This is the hour hand of a wall clock, read from 20 m against a white dial. Heights are from the shoulder on the hour tube where the hand sits.

The tube is acetal, 5.4 mm in diameter, and stands 3.4 mm above the shoulder. It has no key, flat or thread, and the hand must hold at any angle. Below are the dial, at 4 mm, and an 11 mm nut whose top is at 1.6 mm. Above, the minute hand passes at 4 mm and reaches 152 mm from the axis; nobody should confuse the two.

One turn takes twelve hours. The movement drives the hand through small gears, so keep the moment of its weight below 1 N mm. Indoors, behind glass. 20,000 are needed yearly.

With a plain tube, the hand has to grip by friction. A collar drawn up from the sheet, 1.2 mm high, is bored 5.35 mm and pressed on with 0.05 mm of interference. It ends 2.3 mm below the minute hand.

The blade is a black bar, 10.5 mm wide and 103 mm long, about two thirds of the minute hand's reach. From 20 m its width covers 1.8 minutes of arc, which the eye can resolve.

In 0.5 mm 5052-H32 aluminium, with a 37.5 mm tail, its weight gives 0.0141 g/mm x (103² - 37.5²) / 2 = 65 g mm, or 0.64 N mm. A progressive die draws the collar and blanks the hand; the seat is masked for painting.

The interference is no larger than the likely scatter of the tubes, so the collar's punch must be sized to the movements bought.

CAD program (CadQuery, mm):

```python
"""Hour hand. Its drawn collar is pressed on the hour tube, down to the shoulder."""

import cadquery as cq

HOUR_D = 5.4
HAND_W, HAND_TAIL, HAND_CORNER = 10.5, 37.5, 0.3
HAND_T = 0.5
COLLAR_H, COLLAR_BORE = 1.2, HOUR_D - 0.05  # the hour hand's, pressed on the hour tube
HOUR_L = 103


def bar(reach):
    return (
        cq.Workplane("XY", origin=(0, -HAND_TAIL, 0))
        .box(HAND_W, HAND_TAIL + reach, HAND_T, centered=(True, False, False))
        .edges("|Z")
        .fillet(HAND_CORNER)
    )


collar = cq.Workplane("XY").circle((COLLAR_BORE + HAND_T) / 2).extrude(HAND_T + COLLAR_H)

result = (
    bar(HOUR_L)
    .union(collar)
    .faces(">Z")
    .workplane(origin=(0, 0, 0))
    .hole(COLLAR_BORE)
)
```
